- Left wall of the cover over a robot's head. It is welded to a front-and-roof strip 1.5 thick, and at its rear edge to the cover's back wall, also 1.5 thick, which butts against its inside at y 126.5 to 128, from z 158 up to the roof.
- Datum: the strip's lower front edge, outside; y rearward, z up.
- The strip's roof is at z 286 and runs back to y 128. Its front corner has an outside radius of 30.
- The head passes a beam whose face is at y 76 and whose top is at z 153. Above that, a drag chain starts at y 132.
- M3 threads in the head's plate at y 67, z 26, 184, 212, 239 and 251. The top two also hold a bracket outside.
- Three leads and a 4 mm tube hang down outside and pass in through this wall near y 108, between z 164 and 186. They stay connected when the cover comes off upwards.
- No load but handling. 500 a year.

The wall must reach back over the beam but stay clear of its face, so it is a stepped flat plate. Below z 158 it ends at y 73, 3 mm short of the beam. Above, it runs back to y 128, 5 mm over the beam's top and 4 mm short of the chain.

It is cut by laser from 1.5 mm 5052, which welds to the strip and needs no bend here. The front upper corner has a 28.7 mm radius, so it nests inside the rolled strip with a small gap for the seam.

A round-topped notch, 19 wide and 33.5 high, opens at the step's lower edge at y 108. Leads and tube lie in it, 14.5 mm across, and the cover lifts off over them without unplugging. On a bare cut edge, where powder coats thinly, leads that shake with the head can chafe. So the notch is deburred and, after coating, gets a push-on plastic edging for 1.5 mm sheet, slotted to follow the round top, that takes up at most 1.5 mm a side. This leaves a way 16 mm wide and 32 high; a notch only 16 wide would leave 13 mm, 1.5 less than leads and tube take up. The five screw holes are 3.4 mm. The plate is powder-coated after welding, together with the rest of the cover.

The part in FreeCAD (millimetres):

```python
"""Left head side."""

import FreeCAD as App
import Part
from FreeCAD import Vector

CLEARANCE = {3: 3.4, 4: 4.5, 5: 5.5, 6: 6.6, 8: 9}
SHEET = 1.5
SEAM = 0.2
FACING_T = 2
BRIDGE_Y = 130
BEAM_FRONT = 50
GUIDE_15_TOP = 28
MINI_15_TOP = 16
SEAT_Z = 10  # rail seats of X and Y
X_CARRIAGE_Z, CARRIAGE_T = SEAT_Z + GUIDE_15_TOP, 10
RIB_H = 8
Z_MID = 640
HEAD_W = 95
HEAD_BOTTOM = 514
HEAD_TOP = 800
HEAD_R = 30
HEAD_FRONT, HEAD_SIDE, HOOD_BACK, HOOD_BOTTOM = 54, 127, 182, 672
HEAD_D, HEAD_H, HOOD_Z = HOOD_BACK - HEAD_FRONT, HEAD_TOP - HEAD_BOTTOM, HOOD_BOTTOM - HEAD_BOTTOM
LEAD_Y, LEAD_NOTCH = 162, (19, 33.5)  # deburred; a push-on edging takes up 1.5 a side
Z_PLATE_T = 10
SLIDE_FACE = 8
SLIDE_T = 20
SLIDE_BACK = SLIDE_FACE - SLIDE_T
Z_SEAT = SLIDE_BACK - MINI_15_TOP
Z_PLATE_MID = Z_SEAT - Z_PLATE_T / 2
HEAD_SCREW_X = (-100, 58, 86)
CHAIN_SCREW_X = (113, 125)
WEB_Y = BRIDGE_Y + FACING_T + BEAM_FRONT
SLIDE_Y = WEB_Y - X_CARRIAGE_Z - CARRIAGE_T - RIB_H - Z_PLATE_T + Z_SEAT


def prism(x, corners, amount):
    """A plate through corners (y, z) or (y, z, radius), extruded along x."""
    points = [Vector(x, c[0], c[1]) for c in corners]
    solid = Part.Face(Part.makePolygon(points + points[:1])).extrude(Vector(amount, 0, 0))
    for c in corners:
        if len(c) > 2:
            middle = Vector(x + amount / 2, c[0], c[1])
            edges = [e for e in solid.Edges if e.CenterOfMass.distanceToPoint(middle) < 1e-4]
            solid = solid.makeFillet(c[2], edges)
    return solid


def head_side(x, back, screws):
    side, eaves = HEAD_SIDE - HEAD_FRONT, HEAD_H - SHEET
    plate = prism(x, [(SHEET, 0), (side, 0, 2), (side, HOOD_Z, 1), (back, HOOD_Z), (back, eaves), (SHEET, eaves, HEAD_R - SHEET + SEAM)], SHEET)
    y = SLIDE_Y - Z_PLATE_MID - HEAD_FRONT
    holes = [
        Part.makeCylinder(CLEARANCE[3] / 2, SHEET, Vector(x, y, Z_MID + up - HEAD_BOTTOM), Vector(1, 0, 0))
        for up in screws
    ]
    return plate.cut(holes)


def lead_notch(x):
    """A notch with a round top, open at the bottom of the hood."""
    y, radius = LEAD_Y - HEAD_FRONT, LEAD_NOTCH[0] / 2
    bottom, top = HOOD_Z - LEAD_NOTCH[1], HOOD_Z + LEAD_NOTCH[1]
    right, left = Vector(x, y + radius, top - radius), Vector(x, y - radius, top - radius)
    lines = Part.makePolygon([right, Vector(x, y + radius, bottom), Vector(x, y - radius, bottom), left])
    arc = Part.Arc(left, Vector(x, y, top), right).toShape()
    return Part.Face(Part.Wire(lines.Edges + [arc])).extrude(Vector(SHEET, 0, 0))


side = head_side(-HEAD_W / 2, HEAD_D, HEAD_SCREW_X + CHAIN_SCREW_X)
side = side.cut(lead_notch(-HEAD_W / 2))

result = side
Part.show(result)
```
